Five lit digits and five keys on a servo drive need a lid that shows the digits while it is shut. The datum is the case's front lower left corner: x right, y back, z up.

- Recess in the case: x 0 to 47.4, z 159.5 to the top at 190, floor at y 4, sloping back from z 187.6 to y 6.4 at the top, which clears the lid's top edge as it swings. The lid closes flush with the front at y 0 and with the left side, where the case's front edge has a 2.5 mm chamfer.
- Key tips stand at y 2.4.
- Two 2.6 mm pivot holes at y 11, z 187, in cheeks that face outward at x 1.8 and x 45.3. There is 1.8 mm of room outside the left cheek and 3.7 mm outside the right. From z 183.8 up this room reaches back to y 17 on the right, and on the left to y 12.9, sloping to y 16.9 at the top.
- Left of x 1.8 the recess is open to the side, and its floor sinks from y 4 at z 161.5 to y 7.5 at z 165, where it stays up to z 183.8.
- A nib at the recess's right edge, its tip at x 46.7, y 2.1, z 161 to 165, is there to latch the lid.
- It opens by hand to 125 degrees and stays at any angle.
- 20,000 a year.

The lid must be seen through and must spring over its pivots, so it is tinted polycarbonate in one moulding, with no separate hinge parts.

The front is 1.6 mm thick from the pins' axis up. Below it, draft on both faces thins it to 1.1 mm at the lower edge, where its face lies 0.25 mm behind the case's front. This leaves at least 0.8 mm to the key tips. Two arms 1.6 mm thick reach back and straddle the cheeks. Each has a 2.4 mm pin that stands 1 mm in its hole; the arms spread to let the pins in.

Round each pin is a 4.6 mm pad. The pads are 43.1 mm apart over cheeks that measure 43.5 mm, so the arms press them on by about 0.2 mm a side, and friction holds the lid at any angle.

The mould parts through the pins' axis, so they need no slides. A rib stiffens the right edge and carries a groove 0.3 mm deep that clicks over the nib. A scoop at the lower edge gives a fingernail its hold.

CAD program (FreeCAD, mm):

```python
"""Display cover."""

import math
import FreeCAD as App
import Part
from FreeCAD import Vector

CASE_W = 53
CASE_H = 190
CASE_DRAFT = 0.6
CASE_CHAMFER = 2.5
STRIP_X = 47.4
PANEL_Y, PANEL_Z, FLAP_T, FLAP_PLAY, SKIRT_Y, SKIRT_Z = 4, 159.5, 1.6, 0.2, 7.5, 165
PIVOT_Y = 11
PIVOT_R = 3
ARM_SLOT_W = 4
PIVOT_PIN_D, PIVOT_PIN_IN = 2.4, 1.2  # diameter, and reach past the cheek before the pads push the arms out
PIVOT_PAD_D, PIVOT_PAD_PRESS = 4.6, 0.2  # the arms press these pads on the case, so the cover stays at any angle
CATCH = 0.3
CATCH_RAMP = 25
CATCH_Y = 2.1
CATCH_RIB = 1.8
PIVOT_Z = CASE_H - PIVOT_R
FLAP_DRAFT = 0.52
FINGER_X = 40.5
FINGER_R = 4.2
FINGER_H = 3
FINGER_SCOOP = 45


def slope(degrees):
    return math.tan(math.radians(degrees))


def outline(points):
    corners = [Vector(*point) for point in points]
    return Part.Face(Part.makePolygon(corners + corners[:1]))


def drafted(points, top, length, degrees):
    """A clockwise outline extruded down with draft, in true planes and cones."""
    inset = length * slope(degrees)
    down = Vector(0, 0, -length)
    corners = [Vector(x, y, top) for x, y in points]
    count = len(corners)
    inward = []
    for i in range(count):
        side = (corners[(i + 1) % count] - corners[i]).normalize()
        inward.append(Vector(side.y, -side.x, 0))

    faces = [outline(corners)]
    feet = []  # where the side before and the side after each corner end at the bottom
    arcs = []
    for i, corner in enumerate(corners):
        before, after = inward[i - 1], inward[i]
        if before.cross(after).z > 0:  # an inner corner opens into a cone
            first = corner + before * inset + down
            last = corner + after * inset + down
            middle = corner + (before + after).normalize() * inset + down
            angle = math.degrees(before.getAngle(after))
            faces.append(Part.makeLine(corner, first).revolve(corner, Vector(0, 0, 1), angle))
            feet.append((first, last))
            arcs.append(Part.Arc(first, middle, last).toShape())
        else:
            foot = corner + (before + after) * (inset / (1 + before.dot(after))) + down
            feet.append((foot, foot))
            arcs.append(None)

    rim = []
    for i in range(count):
        j = (i + 1) % count
        faces.append(outline([corners[i], corners[j], feet[j][0], feet[i][1]]))
        if arcs[i]:
            rim.append(arcs[i])
        rim.append(Part.makeLine(feet[i][1], feet[j][0]))
    faces.append(Part.Face(Part.Wire(rim)))

    skin = Part.makeCompound(faces)
    skin.sewShape()
    return Part.makeSolid(skin.Shells[0])


def about(middle, size):
    return middle - size / 2, middle + size / 2


def flare(y):
    """How far the case's sides, top and bottom stand out at this depth, by their draft."""
    return y * slope(CASE_DRAFT)


FLAP_RIGHT = STRIP_X - FLAP_PLAY
ARM_SLOT_X = about(FLAP_RIGHT, ARM_SLOT_W)
RECESS_X = FLAP_T + FLAP_PLAY


def ramp(tip, foot, way):
    """One flank of the catch, in x and y: from its tip to its foot, toward the rear (way 1) or the front."""
    return [(tip, CATCH_Y), (foot, CATCH_Y + way * (foot - tip) / slope(CATCH_RAMP))]


inside = CASE_CHAMFER + FLAP_T * slope(22.5)
wall = [(FLAP_RIGHT, 0), (CASE_CHAMFER, 0), (0, CASE_CHAMFER), (0, SKIRT_Y - 0.05), (FLAP_T, SKIRT_Y - 0.05), (FLAP_T, inside), (inside, FLAP_T)]
rib, rib_y = FLAP_RIGHT - CATCH_RIB, PANEL_Y - FLAP_PLAY
wall += [(rib, FLAP_T), (rib, rib_y), (FLAP_RIGHT, rib_y), ramp(FLAP_RIGHT - CATCH, FLAP_RIGHT, 1)[1], *ramp(FLAP_RIGHT - CATCH, FLAP_RIGHT, -1)]
bottom = PANEL_Z + FLAP_PLAY

cover = drafted(wall, PIVOT_Z, PIVOT_Z - bottom, FLAP_DRAFT)
cover = cover.fuse(outline([(x, y, PIVOT_Z) for x, y in wall]).extrude(Vector(0, 0, PIVOT_R))).removeSplitter()
lid = [*wall[:3], (0, rib_y), (FLAP_RIGHT, rib_y)]
cover = cover.fuse(outline([(x, y, CASE_H) for x, y in lid]).extrude(Vector(0, 0, -FLAP_T))).removeSplitter()

for x, way, start, cheek in ((0, 1, CASE_CHAMFER, RECESS_X), (FLAP_RIGHT, -1, 0.5, ARM_SLOT_X[0] + flare(PIVOT_Y + 1))):
    low, high = Vector(x, PIVOT_Y, PIVOT_Z - PIVOT_R), Vector(x, PIVOT_Y, CASE_H)
    low_start, high_start = Vector(x, start, PIVOT_Z - PIVOT_R), Vector(x, start, CASE_H)
    arm = Part.Face(Part.Wire([
        Part.makeLine(low, low_start),
        Part.makeLine(low_start, high_start),
        Part.makeLine(high_start, high),
        Part.Arc(high, Vector(x, PIVOT_Y + PIVOT_R, PIVOT_Z), low).toShape(),
    ])).extrude(Vector(way * FLAP_T, 0, 0))
    cover = cover.fuse(arm).removeSplitter()
    for d, depth in ((PIVOT_PAD_D, PIVOT_PAD_PRESS), (PIVOT_PIN_D, PIVOT_PIN_IN)):
        pin = Part.makeCylinder(d / 2, way * (cheek - x) + depth, Vector(x, PIVOT_Y, PIVOT_Z), Vector(way, 0, 0))
        cover = cover.fuse(pin).removeSplitter()

skirt = outline([(-1, SKIRT_Y - SKIRT_Z + PANEL_Z - 1.3, PANEL_Z - 1), (-1, SKIRT_Y + 1, PANEL_Z - 1), (-1, SKIRT_Y + 1, SKIRT_Z + 1.3)])
cover = cover.cut(skirt.extrude(Vector(inside + 1, 0, 0)))
chamfer = outline([(-1, -1, CASE_H - 1.9), (-1, 1.9, CASE_H + 1), (-1, -1, CASE_H + 1)])
cover = cover.cut(chamfer.extrude(Vector(CASE_W, 0, 0)))
finger = Part.makeCone(FINGER_R, FINGER_R - FLAP_T * slope(FINGER_SCOOP), FLAP_T, Vector(FINGER_X, 0, bottom + FINGER_H - FINGER_R), Vector(0, 1, 0))
cover = cover.cut(finger).removeSplitter()

result = cover
Part.show(result)
```
